To drive a coil car along its rails, a pinion with 24 teeth of module 3 and 20° pressure angle turns this part, which is fixed to a wheel and must run 2.5 times slower, at 14 rpm. The wheel's flange face is the datum: a hub 105 mm across stands 16 out from it, six M10 threads lie on a circle of 130, the pinion's teeth occupy 2 to 28 at a centre distance of 126, a bearing cap 140 across comes as near as 29, and a deck plate passes 103 from the wheel's axis. The torque is 340 N m, doubled when the car is blocked; the teeth run open in scale dust with brushed-on grease, and a year's build takes 12.

A ratio of 2.5 asks for 60 teeth: 180 on the pitch circle, 186 over the tips, 10 clear of the deck. They are hobbed in 42CrMo4 and nitrided against scale. Nitriding distorts little, so only the bore is ground afterwards.

- **Teeth:** 24 wide. A blocked car puts 680/0.09 = 7.6 kN on them, or 7,600/(24 × 3 × 0.42) = 250 MPa at the root.
- **Boss:** 160 across and 3 high, it holds the teeth off the flange, so the pinion, which is 1 wider at each side, doesn't rub there. It lies below the tooth roots, so the hob runs out freely.
- **Recess:** 150 across and 11 deep on the other side, it sinks the M10 heads, which are 10 high, clear of the bearing cap. About 11 of rim remains under the teeth.
- **Seat:** the bore of 105 fits the hub and centres the gear.

CAD program (CadQuery, mm):

```python
"""Ring gear. z = 0 is its recessed face; the boss ends at z = 27, on the wheel's flange face."""

from math import acos, cos, pi, radians, sin, tan
import cadquery as cq

CLEAR = {4: 4.5, 6: 6.6, 8: 9, 10: 11, 16: 17.5, 24: 26}  # ISO 273, medium
LEAD_IN = 1  # chamfer at the mouth of a seat
HUB_D = 105
HUB_L = 16
MODULE, GEAR_TEETH, PRESSURE_ANGLE, BACKLASH = 3, 60, 20, 0.15
GEAR_FILLET = 1
GEAR_W, GEAR_FACE = 27, 24
GEAR_RECESS_D, GEAR_BOSS_D = 150, 160
GEAR_PCD = 130
GEAR_SCREWS = 6
GEAR_SCREW = 10


def tooth_gaps(teeth, root_fillet, length):
    """The gaps between involute spur teeth, with a tooth on +x."""
    pitch_r = MODULE * teeth / 2
    base_r, root_r, out_r = pitch_r * cos(radians(PRESSURE_ANGLE)), pitch_r - 1.25 * MODULE, pitch_r + 1.1 * MODULE

    def involute(r):
        angle = acos(base_r / r)
        return tan(angle) - angle

    def point(side, r):
        half = (pi * MODULE / 2 + BACKLASH) / (2 * pitch_r) - involute(pitch_r) + involute(r)
        return r * cos(side * half), r * sin(side * half)

    low_mid, high_mid = (root_r + pitch_r) / 2, (pitch_r + out_r) / 2
    profile = (
        cq.Sketch()
        .arc(point(-1, root_r), point(-1, low_mid), point(-1, pitch_r))
        .arc(point(-1, pitch_r), point(-1, high_mid), point(-1, out_r))
        .arc(point(-1, out_r), point(0, out_r), point(1, out_r))
        .arc(point(1, out_r), point(1, high_mid), point(1, pitch_r))
        .arc(point(1, pitch_r), point(1, low_mid), point(1, root_r))
        .arc(point(1, root_r), point(0, root_r), point(-1, root_r))
        .assemble()
        .vertices("<X")
        .fillet(root_fillet)
        .reset()
    )
    gap = cq.Workplane("XY").placeSketch(profile).extrude(length).val()
    return (
        cq.Workplane("XY")
        .polarArray(0, 180 / teeth, 360, teeth)
        .eachpoint(lambda loc: gap.moved(loc))
    )


def ring_gear_blank():
    """Its recess takes the heads of the screws, its boss bears on the wheel."""
    tip_d, floor = MODULE * (GEAR_TEETH + 2), GEAR_W - HUB_L
    recess_r, boss_r = GEAR_RECESS_D / 2, GEAR_BOSS_D / 2
    fillet = 1
    return (
        cq.Workplane("XZ")
        .moveTo(HUB_D / 2, floor)
        .lineTo(recess_r - fillet, floor)
        .tangentArcPoint((recess_r, floor - fillet), relative=False)
        .lineTo(recess_r, 0)
        .lineTo(tip_d / 2, 0)
        .lineTo(tip_d / 2, GEAR_FACE)
        .lineTo(boss_r + fillet, GEAR_FACE)
        .tangentArcPoint((boss_r, GEAR_FACE + fillet), relative=False)
        .lineTo(boss_r, GEAR_W)
        .lineTo(HUB_D / 2 + LEAD_IN, GEAR_W)
        .lineTo(HUB_D / 2, GEAR_W - LEAD_IN)
        .close()
        .revolve(360, (0, 0, 0), (0, 1, 0))
    )


screw_holes = (
    cq.Workplane("XY")
    .polarArray(GEAR_PCD / 2, 0, 360, GEAR_SCREWS)
    .circle(CLEAR[GEAR_SCREW] / 2)
    .extrude(GEAR_W)
)

result = (
    ring_gear_blank()
    .cut(tooth_gaps(GEAR_TEETH, GEAR_FILLET, GEAR_FACE))
    .cut(screw_holes)
)
```
